- Keeps a 20 mm pivot pin in its fork; the pin's other end has a head.
- The pin's end is tapped M8, with a countersunk mouth 9 mm wide. It lies 0.2 mm below the face of a shim ring, 20 mm bore and 28 mm outside, which rests on the fork.
- An M8 x 20 countersunk screw to ISO 10642 holds the part on: head 17.9 mm across, 90°. The head must not stand proud, since hoses and hands pass close by.
- When tightened, the part has to cover the ring and come to rest on the pin's end. The screw draws the fork in by those 0.2 mm, which is less than the play inside it.
- It takes only stray end loads, but must not dish under the screw.
- Weather and grease.
- Four pins a machine, so 800 a year.

The screw's head settles the thickness. At 90° it is (17.92 - 8) / 2 = 4.96 mm deep, so a 5 mm disc just sinks it flush. A thinner one would leave the head proud or let it bottom on the pin.

The outside is 30 mm, covering the 28 mm ring all round. The hole is 9 mm, the normal clearance for M8, which leaves a flat annulus to rest on the pin's end. With 5 mm of disc, 15 mm of the screw reaches into the pin.

C45 is harder than plain mild steel, so the countersink does not spread and the disc stays flat as the screw pulls it down.

It is turned from bar: outside, hole, countersink and 0.5 mm edge chamfers are all round features on one axis. Zinc plating suits the weather and adds almost nothing to the thickness.

CAD program (CadQuery, mm):

```python
"""Small pin washer."""

import cadquery as cq

PIN_WASHER = 5
CLEARANCE = {3: 3.4, 4: 4.5, 5: 5.5, 6: 6.6, 8: 9, 10: 11, 12: 13.5, 20: 22}
SUNK_HEAD = {8: 17.92, 10: 22.4, 12: 26.88, 20: 40}

d = 20

result = (
    cq.Workplane("XY")
    .circle((d + 10) / 2)
    .extrude(PIN_WASHER)
    .edges("%CIRCLE")
    .chamfer(0.5)
    .faces(">Z")
    .workplane(origin=(0, 0, PIN_WASHER))
    .cskHole(CLEARANCE[8], SUNK_HEAD[8], 90)
)
```
